- Track for one pair of wheels under a 2.52 t transformer, which a crane lowers into place. Two tracks per station, 300 a year.
- Datum: floor surface, midway between the two wheels; y along the track.
- Wheels: 125 mm across, 40 wide, at y ±410. Each carries 6.2 kN.
- Once the transformer is bolted to its posts, the undersides of the wheels are 6 mm above the floor.
- Each wheel sits in a fork 54 mm wide, whose ends reach down to 44 mm above the floor. The axle bolt's head and nut are wider and start 54 mm above it.
- The floor is 6 mm plate on cross beams 65 mm wide, with middles at y −1,055, −440, 310 and 1,055.
- Free floor to y ±1,300. Sheltered, but damp.

One wheel of each pair stands 100 mm past the middle of a cross beam, over unsupported floor. The track therefore has to work as a beam as well as a guide.

A rolled channel 80 × 45 × 6, laid with its flanges up, does both. Its 6 mm web puts the running face at the height the wheels need. The flanges leave 68 mm between them, so the fork has 7 mm on each side, and they end below the axle bolts.

Between the beams at 310 and 1,055 the wheel gives 6.2 kN × 100 × 645 / 745 = 0.54 kN m. The channel has about 5,850 mm³ at its flange tips, so it sees 92 MPa without counting the floor. S235 is enough.

At 2,300 mm the rail lies across all four beams and ends about 60 mm past the outer ones. It is simply sawn to length and welded down.

CAD program (build123d, mm):

```python
"""Transformer rail."""

from functools import cache
from build123d import *

RAIL = (80, 45, 6)
RAIL_L = 2300


def channel(height, flange, wall, plane):
    """Rolled channel, its back on the plane's y axis and its flanges toward x."""
    with BuildSketch(plane) as section:
        Rectangle(flange, height, align=(Align.MIN, Align.CENTER))
        with Locations((wall, 0)):
            Rectangle(flange, height - 2 * wall, align=(Align.MIN, Align.CENTER), mode=Mode.SUBTRACT)
    return section.sketch


@cache
def make_transformer_rail():
    with BuildPart() as part:
        extrude(channel(*RAIL, Plane.ZX), amount=RAIL_L / 2, both=True)
    return part.part


result = make_transformer_rail()
```
